- Front door of a spindle moulder's cabinet, with the main switch in it and the height handwheel standing through it.
- Datum: floor, cabinet middle; depths from the cabinet's front face.
- It covers an opening x -415 to 385, z 100 to 670, on a seal 2 mm thick when shut.
- Hinge axis: x -441.5, 8.5 mm out, hinges at z 200 and 590. It opens 118 degrees.
- Handwheel: 200 mm, at x 72, z 545; its rim lies 35 to 63 mm out. Its handle stands out to 160 mm, and is folded in over the wheel before the door opens.
- Switch recess: 252 x 190 mm clear, centred at x -247, z 539.
- Latch in the right-hand edge: body 52 x 22 mm, at z 352, 22 mm out, two M4 screws 70 mm apart. It is tilted in from outside.
- A keeper behind the door, at x 391.5 to 420.5, z 392 to 428, stands 46 mm out.
- The table's edge hangs down to z 720.
- Show the maker's name low down.
- Load: seal 45 N; switch unit 1 kg.
- Chips, dust. 1,200 a year.

A large, light door with closed, rounded corners is best drawn from one sheet, and 1,200 a year can carry the press tool. The skin is 1.5 mm DC01, a steel made for drawing. It is trimmed and pierced, then coated once hinges and switch recess are welded on.

- **866 x 628 mm, 48 mm deep.** It laps the opening by at least 18 mm, stays 20 mm under the table's edge and clears the keeper by 2.5 mm.
- **Sunk bead, 830 x 32 x 4 mm,** across the middle, and a **name field, 580 x 74 x 2.5 mm,** below it. Both stiffen the thin skin.
- **Handwheel opening, 216 mm.** It leaves 8 mm round the wheel. While the door swings clear of the rim, the opening's edge moves sideways by less than 2 mm. The handle is folded in first: standing out, it can catch that edge.
- **Window, 252 x 190 mm,** matches the switch recess.
- **Latch cut-out, 55 x 22.4 mm.** Its spare height lets the latch tilt in.

The skin weighs about 0.60 m² x 1.5 mm x 7.85 = 7 kg.

The model, in build123d:

```python
"""Door.

x runs from the cabinet's middle and y up from the floor. z runs out to the front, from the door's face, which lies 50 mm out from the cabinet's.
CAB_FRONT, DOOR_Y and LATCH_Y are places along the machine's depth, which grow toward its back.
"""

import math
from build123d import *

DOWN = (0, 0, -1)
RIGHT = (1, 0, 0)
LEFT = (-1, 0, 0)
BACK = (0, 1, 0)
CUT = Mode.SUBTRACT
CLEARANCE = {4: 4.5, 5: 5.5, 6: 6.6, 8: 9, 10: 11, 12: 13.5}  # ISO 273 holes
DRAFT = 1
CAB_FRONT = -237
DOOR_W, DOOR_Z, DOOR_Y, DOOR_T, DOOR_R, DOOR_EDGE_R, DOOR_GAP, BEAD_SLOPE = 866, (72, 700), -287, 1.5, 18, 10, 2, 40
BEAD, NAME_FIELD = (830, 32, 7, 357, 4), (580, 74, 7, 168, 2.5)  # length, width, corner, height above the floor, depth
FIELD_CHAMFER = 20  # at the field's upper right and lower left
WINDOW_X = -247
WINDOW_Z = 539
WINDOW_W = 252
WINDOW_H = 190
WHEEL_X = 72
WHEEL_Z = 545
WHEEL_OPENING = 216
LATCH_Y = -259
LATCH_Z = 352
LATCH_HOLES = 70
DOOR_DEEP = CAB_FRONT - DOOR_GAP - DOOR_Y


def corners_of(w, h, centre=(0, 0)):
    return [(centre[0] + sx * w / 2, centre[1] + sy * h / 2) for sx, sy in ((-1, -1), (1, -1), (1, 1), (-1, 1))]


def rectangle(u, v, r=0):
    return [(u[0], v[0], r), (u[1], v[0], r), (u[1], v[1], r), (u[0], v[1], r)]


def centred(w, h, r=0, centre=(0, 0)):
    return [(*p, r) for p in corners_of(w, h, centre)]


def facing(place, way):
    """The plane through a place that looks one way. Looking RIGHT its axes are y and z."""
    return Plane(origin=place, x_dir=BACK if way[0] else RIGHT, z_dir=way)


def level(z):
    return Plane.XY.offset(z)


def sketch(plane, outline):
    """A face through corners (u, v), or (u, v, radius)."""
    with BuildSketch(plane) as face:
        Polygon(*[p[:2] for p in outline], align=None)
        for u, v, r in (p for p in outline if len(p) == 3 and p[2]):
            fillet(face.vertices().sort_by_distance((u, v, 0))[0], r)
    return face.sketch


def prism(plane, outline, amount, mode=Mode.ADD):
    extrude(sketch(plane, outline), amount, dir=plane.z_dir, mode=mode)


def lean(depth, draft=DRAFT):
    return depth * math.tan(math.radians(draft))


def rods(d, places, way, length, mode=Mode.ADD):
    with Locations(*[Plane(origin=p, z_dir=way) for p in places]):
        Cylinder(d / 2, length, align=(Align.CENTER, Align.CENTER, Align.MIN), mode=mode)


def drill(d, places, way, depth):
    rods(d, places, way, depth, CUT)


WINDOW, LATCH_CUTOUT = centred(WINDOW_W, WINDOW_H, 3, (WINDOW_X, WINDOW_Z)), centred(55, 22.4, 0, (LATCH_Z - 1.2, DOOR_Y - LATCH_Y))
LATCH_SCREWS = [(DOOR_W / 2, LATCH_Z + s * LATCH_HOLES / 2, DOOR_Y - LATCH_Y) for s in (-1, 1)]


def sunk_outline(length, w, r, z, grow, cut):
    """A field of the door, larger all round by grow, with two opposite corners cut off by so much."""
    a, b, c = length / 2 + grow, w / 2 + grow, cut + grow * (2 - math.sqrt(2))
    half = [(a, -b), *([(a, b - c), (a - c, b)] if cut else [(a, b)])]
    return [(s * u, z + s * v, r + grow) for s in (1, -1) for u, v in half]


def door_pan(t, deep=DOOR_DEEP):
    """What lies within the door's skin, from so far below its face."""
    with BuildPart() as pan:
        prism(level(-t), rectangle((t - DOOR_W / 2, DOOR_W / 2 - t), (DOOR_Z[0] + t, DOOR_Z[1] - t), DOOR_R - t), t - deep)
        fillet(pan.edges().group_by(Axis.Z)[-1], DOOR_EDGE_R - t)
        grow = lean(t, BEAD_SLOPE / 2)
        for (*field, sunk), cut in ((BEAD, 0), (NAME_FIELD, FIELD_CHAMFER)):
            extrude(sketch(level(-t), sunk_outline(*field, grow, cut)), -sunk, taper=90 - BEAD_SLOPE, mode=CUT)
    return pan.part


with BuildPart() as door:
    add(door_pan(0))
    add(door_pan(DOOR_T), mode=CUT)
    prism(level(0), WINDOW, -DOOR_T, CUT)
    drill(WHEEL_OPENING, [(WHEEL_X, WHEEL_Z)], DOWN, DOOR_T)
    prism(facing((DOOR_W / 2, 0, 0), RIGHT), LATCH_CUTOUT, -DOOR_T, CUT)
    drill(CLEARANCE[4], LATCH_SCREWS, LEFT, DOOR_T)

result = door.part
```
